Between a press turret and the hardened body of a die holder we need a base that joins the two and passes the blow: 300 kN down, or 150 kN with 30 kN sideways.

Take z=0 on the turret face, with angles anticlockwise from above. Six M8 bolts come up through the turret on a 150 mm circle, at 1, 46, 112, 157, 202 and 316°; their ends may stand out on top. The body rests at z=28 on a ring of 91 mm inside and 132 mm outside, and widens to 160 mm at z=43. On a 112 mm circle it takes two M8 x 30 socket screws from below, at 45° and 225°, 10.5 mm deep, and two 8 x 24 mm dowels at 135° and 315°, which stand 10 mm proud. Slugs of 90 mm fall through. Neighbouring stations leave 185 mm of diameter. Expect oil mist, and 300 pieces a year.

Bolt threads near the edge decide the material: 42CrMo4 as sold, at 30 HRC, with no quench to risk the 3.5 mm of steel outside them. The flange is turned from heavy tube, drilled, reamed, tapped and milled, then ground on both faces, since these set the height and parallelism of the body. It is blackened against the damp.

The plate is 165 mm across and 14 mm thick, with a 132 mm boss up to z=28. The bolt threads run through the plate, and 29 mm stays free above it for the bolt ends. The bore is 91 mm.

Screw heads are sunk 8.5 mm into the underside, so the 8 mm heads clear the turret and the screws reach 10.5 mm into the body. The dowel holes are reamed to 7.98 mm for a press fit, and go right through so that a dowel can be driven out. Two flats cut the plate, 74 mm from the axis at 79° and 67.5 mm at 270°.

CAD program (build123d, mm):

```python
"""Base flange."""

from build123d import *

BORE_D = 91  # passes the slug of an 88.9 mm punch, with its die clearance
SPIGOT_D = 132
EDGE = 0.5  # chamfer on turned edges
ROOT_R = 1
THREAD_D = 8
CLEAR_D = 9
HEAD_ROOM_D = 14
HEAD_ROOM_H = 8.5
REAMED_PRESS = 0.02
DOWEL_D = 8
MOUNT_CIRCLE_D = 112
MOUNT_ANGLE = 45
FLANGE_D = 165
FLANGE_T = 14
FLANGE_H = 28
SHORT_FLAT = (79, 74)  # angle, and distance from the axis
LONG_FLAT = (-90, 67.5)
RIM_CIRCLE_D = 150
RIM_HOLE_COUNT = 3  # on each side of the short flat
RIM_HOLE_START = 33
RIM_HOLE_STEP = 45
MOUNT_SCREWS = PolarLocations(MOUNT_CIRCLE_D / 2, 2, MOUNT_ANGLE).locations
DOWELS = PolarLocations(MOUNT_CIRCLE_D / 2, 2, -MOUNT_ANGLE).locations
RIM_HOLE_ANGLES = sorted(SHORT_FLAT[0] + side * (RIM_HOLE_START + k * RIM_HOLE_STEP) for side in (1, -1) for k in range(RIM_HOLE_COUNT))
ON_FLOOR = (Align.CENTER, Align.CENTER, Align.MIN)


def corners(sketch, *points):
    """The sketch's vertices at these points."""
    return [sketch.vertices().sort_by_distance(point)[0] for point in points]


with BuildPart() as flange:
    with BuildSketch(Plane.XZ) as section:
        plate = [(BORE_D / 2, 0), (FLANGE_D / 2, 0), (FLANGE_D / 2, FLANGE_T)]
        root, boss = (SPIGOT_D / 2, FLANGE_T), [(SPIGOT_D / 2, FLANGE_H), (BORE_D / 2, FLANGE_H)]
        Polygon(*plate, root, *boss, align=None)
        chamfer(corners(section, *plate, *boss), EDGE)
        fillet(corners(section, root), ROOT_R)
    revolve(axis=Axis.Z)
    for angle, distance in (SHORT_FLAT, LONG_FLAT):
        with Locations(Rot(Z=angle) * Pos(distance, 0)):
            Box(FLANGE_D, FLANGE_D, FLANGE_H, align=(Align.MIN, Align.CENTER, Align.MIN), mode=Mode.SUBTRACT)
    # The heads of the flange screws are sunk in the underside
    with Locations(*MOUNT_SCREWS):
        Hole(CLEAR_D / 2)
        Cylinder(HEAD_ROOM_D / 2, HEAD_ROOM_H, align=ON_FLOOR, mode=Mode.SUBTRACT)
    with Locations(*DOWELS):
        Hole((DOWEL_D - REAMED_PRESS) / 2)
    # Tapped M8: the press's six bolts come from below, through oversize holes in its turret, and are tightened
    # with an aligning tool in the die pocket of the body above
    with Locations(*[Rot(Z=angle) * Pos(RIM_CIRCLE_D / 2, 0) for angle in RIM_HOLE_ANGLES]):
        Hole(THREAD_D / 2)

result = flange.part
```
